- A motorcycle's kick start lever ends in a bare steel rod. This part gives the boot its grip there.
- Distances run along the rod from the shank's axis. The rod is 12 mm in diameter, straight from 6.4 mm to its end at 61 mm, with a 4 mm radius on the end's edge.
- A round bead, 14 mm across and of 2 mm section radius, circles the rod at 53 mm.
- The boot presses with up to 700 N at the middle of the grip, often wet and muddy. The part must neither turn nor work off.
- The grip is at least 45 mm long. Folded against the engine, it may be no more than 25 mm thick.
- Fuel, oil and washing reach it, at -20 to 80 °C.
- 30,000 are needed a year.

Fuel and oil point to NBR, here about 65 Shore A, compression moulded on a core pin. The bore is 10.5 mm, so the 12 mm rod stretches it by 14% and it grips without glue. A ring groove, also 1.5 mm under size, closes behind the bead and resists pulling off.

The sleeve is 55 mm long. It starts 11 mm from the shank's axis, clear of the bend, and its 50 mm deep bore ends at the rod's tip. A 1 mm lead-in starts it on the rod, and a 2 mm vent lets the trapped air out.

Outside it tapers from 22.5 to 21.5 mm, which frees it from the cavity. Stretched to about 23.2 mm, it stays inside the 25 mm. Twelve grooves leave ribs for the boot. They run lengthwise and out through the tip, so the mould needs no side parts. The first 4 mm stay plain, as an unbroken band round the mouth.

The model, in CadQuery:

```python
"""Pedal sleeve. Z = 0 is its mouth, 11 mm from the shank's axis, and +Z runs along the rod to its tip."""

import math

import cadquery as cq

CORE_D = 12
PEDAL_L = 61  # from the shank's axis
BEAD_D, BEAD_R, BEAD_AT = 14, 2, 53  # keeps the sleeve on when wet
SLEEVE_L = 55
SLEEVE_D, SLEEVE_TIP_D = 22.5, 21.5
SLEEVE_START = 11  # from the shank's axis
SLEEVE_CROWN, SLEEVE_TIP_R = 1.5, 4
STRETCH = 1.5  # the hollow is moulded this much under the core and its bead
VENT_D = 2  # lets the air out as the sleeve is pushed on
MOUTH_CHAMFER = 1
BAND_L = 4
GROOVES, GROOVE_R, GROOVE_DEPTH = 12, 1.5, 1


def sleeve_hollow():
    """The room for the pedal core and its bead, with its lead-in and vent, as moulded."""
    radius = (CORE_D - STRETCH) / 2
    mouth = cq.Solid.makeCone(radius + MOUTH_CHAMFER, radius, MOUTH_CHAMFER)
    vent = cq.Workplane("XY").circle(VENT_D / 2).extrude(SLEEVE_L)
    bead = cq.Solid.makeTorus(
        (BEAD_D - STRETCH) / 2 - BEAD_R,
        BEAD_R,
        cq.Vector(0, 0, BEAD_AT - SLEEVE_START),
        cq.Vector(0, 0, 1),
    )
    return (
        cq.Workplane("XY")
        .circle(radius)
        .extrude(PEDAL_L - SLEEVE_START)
        .union(cq.Workplane(obj=mouth))
        .union(vent)
        .union(cq.Workplane(obj=bead))
    )


rim = (SLEEVE_TIP_D / 2, SLEEVE_L - SLEEVE_CROWN)
crown_r = (rim[0] ** 2 + SLEEVE_CROWN**2) / (2 * SLEEVE_CROWN)
half_angle = math.asin(rim[0] / crown_r) / 2
crown_mid = (
    crown_r * math.sin(half_angle),
    SLEEVE_L - crown_r * (1 - math.cos(half_angle)),
)

sleeve = (
    cq.Workplane("XZ")
    .moveTo(0, 0)
    .lineTo(SLEEVE_D / 2, 0)
    .lineTo(*rim)
    .threePointArc(crown_mid, (0, SLEEVE_L))
    .close()
    .revolve(360, (0, 0, 0), (0, 1, 0))
    .edges(cq.selectors.RadiusNthSelector(0))  # the rim
    .fillet(SLEEVE_TIP_R)
    .cut(sleeve_hollow())
)

# Grooves between the ribs
grooves = (
    cq.Workplane("XY", origin=(0, 0, BAND_L))
    .polarArray(SLEEVE_TIP_D / 2 - GROOVE_DEPTH + GROOVE_R, 0, 360, GROOVES)
    .circle(GROOVE_R)
    .extrude(SLEEVE_L)
)

result = sleeve.cut(grooves)
```
